The left side of a carrier robot needs a shelf for its control electronics: a controller of 170 x 92 mm, a safety controller of 100 x 64 mm, a network switch of 60 x 56 mm, each with an M4 ear at both ends, and a 112 x 92 mm circuit board with holes at 102 x 82 mm, together under 2 kg. From the robot's middle, it rests on two cross walls at 226 to 232 mm ahead and behind, with M5 threads 212 mm ahead and behind at 151 and 225 mm to the left. The lift keeps it outside 138 mm, a neighbouring tray outside 115 mm ahead of the front wall, and the side frame inside 266 mm; the front corner is rounded by 86 mm at 396 mm ahead, and a speaker 70 mm wide stands 28 mm in from the side frame, 166 mm ahead. Air is still and dry, cables need tying, and 300 are built a year.

With their ears, the units and the board take about 500 mm in a row, more than fits between the walls. The tray therefore runs on over the front wall into the corner bay, 598 mm in all. It widens inward there, and a 48 mm corner cut keeps it inside the rounded front.

I use 4 mm 5052 sheet, laser-cut, drilled and tapped. It is thick enough for M4 threads of more than five turns, so the units need no nuts underneath. It also spreads their heat, as there is no fan. Four holes take pressed-in standoffs that hold the board clear of the metal.

The M5 screws pass through 9 x 6.6 mm slots, which forgive the welded frame's error in length. A notch 74 mm wide and 30 mm deep clears the speaker. Fifteen slots for cable ties, 30 mm apart within each row, follow the inner edge, where the cables run.

The part in build123d (millimetres):

```python
"""Control tray. The origin is the robot's middle, level with the tray's underside; the front is -x, the robot's left is -y."""

from build123d import *

BODY_L, BODY_W, BODY_R = 800, 550, 90
SHELL_T = 2
COVER_SCREW = (246, 40)
PLAY = 1.5
SPEAKER_X = -166
WALL_T = 6
SIDE_T = 5
WALL_X = 226
TRAY_T = 4
SIDE_TRAY_Z, TRAY_Y, TRAY_SCREW_Y, TRAY_SLOT = 178, 141, (151, 225), 9  # the tray lies on the cross walls and runs on into the corner bay
BAY_X, BAY_Y, BAY_CORNER = 364, 118, 48
TIE_SLOT, TIE_PITCH, TIE_EDGE = (10, 4), 30, 8
UNIT_Y = 218
EAR = 8
CONTROLLER, CONTROLLER_X = (170, 92, 36), 107
SWITCH, SWITCH_AT = (60, 56, 26), (-146, -202)
SAFETY, SAFETY_AT = (100, 64, 40), (-276, -206)
BOARD_X = -46
BOARD_BOLTS = (102, 82)
FRAME_X, FRAME_Y, FRAME_R = (v - SHELL_T - PLAY for v in (BODY_L / 2, BODY_W / 2, BODY_R))
SIDE_IN, WALL_OUT = FRAME_Y - SIDE_T, WALL_X + WALL_T
SIDE_TRAY_TOP = SIDE_TRAY_Z + TRAY_T
FREE = {3: 3.4, 4: 4.5, 5: 5.5, 6: 6.6, 8: 9, 10: 11}
BOTH = (-1, 1)


def corners(length, width):
    return [(sx * length / 2, sy * width / 2) for sx in BOTH for sy in BOTH]


def shifted(points, by):
    return [(u + by[0], v + by[1]) for u, v in points]


def on(place, points, height=0):
    return [place * Pos(u, v, height) for u, v in points]


def holes(points, diameter):
    with Locations(*points):
        Circle(diameter / 2, mode=Mode.SUBTRACT)


def windows(points, width, height, radius):
    with Locations(*points):
        RectangleRounded(width, height, radius, mode=Mode.SUBTRACT)


def outline(points, radius):
    """A polygon with rounded corners; a third number at a corner is its own radius."""
    with BuildSketch() as face:
        with BuildLine():
            Polyline(*[p[:2] for p in points], close=True)
        make_face()
        for u, v, *own in points:
            if r := (own[0] if own else radius):
                fillet(face.vertices().sort_by_distance((u, v, 0))[0], r)
    return face.sketch if face.face().normal_at().Z > 0 else Sketch([-face.face()])


def ears(size):
    return [(s * (size[0] + EAR) / 2, 0) for s in BOTH]


TRAY_SCREWS = [(e * (WALL_X + WALL_OUT - COVER_SCREW[0]), s * y) for s in BOTH for e in BOTH for y in TRAY_SCREW_Y]
HALF_TURN = Rot(0, 0, 180)
CONTROLLER_PLACE, SWITCH_PLACE, SAFETY_PLACE = (Pos(*at, SIDE_TRAY_TOP) * HALF_TURN for at in ((CONTROLLER_X, -UNIT_Y), SWITCH_AT, SAFETY_AT))
LEFT_UNITS = [(CONTROLLER_PLACE, CONTROLLER), (SWITCH_PLACE, SWITCH), (SAFETY_PLACE, SAFETY)]
BOARD_SCREWS = shifted(corners(*BOARD_BOLTS), (BOARD_X, -UNIT_Y))


def unit_screws(units):
    return [tuple(p.position)[:2] for place, size in units for p in on(place, ears(size))]


side = -1
units = LEFT_UNITS
standoffs = BOARD_SCREWS
notch = (74, 60)

end, outer = WALL_OUT + 2, SIDE_IN - 2
shape = [(-end, TRAY_Y), (end + 6, TRAY_Y), (end + 6, BAY_Y), (BAY_X, BAY_Y), (BAY_X, outer - BAY_CORNER), (BAY_X - BAY_CORNER, outer), (-end, outer)]
with BuildPart() as part:
    with BuildSketch():
        add(outline([(side * u, side * v) for u, v in shape], 4))
        with Locations((0, side * (TRAY_Y + TIE_EDGE))), GridLocations(TIE_PITCH, 1, 13, 1):
            SlotOverall(*TIE_SLOT, mode=Mode.SUBTRACT)
        with Locations((side * (end + 5 * TIE_EDGE), side * (BAY_Y + TIE_EDGE))), GridLocations(TIE_PITCH, 1, 2, 1):
            SlotOverall(*TIE_SLOT, mode=Mode.SUBTRACT)
        with Locations(*[(x, y) for x, y in TRAY_SCREWS if side * y > 0]):
            SlotOverall(TRAY_SLOT, FREE[6], mode=Mode.SUBTRACT)
        holes(unit_screws(units), 4)
        if standoffs:
            holes(standoffs, 4.2)
        if notch:
            windows([(SPEAKER_X, side * outer)], *notch, 6)
    extrude(amount=TRAY_T)

result = part.part
```
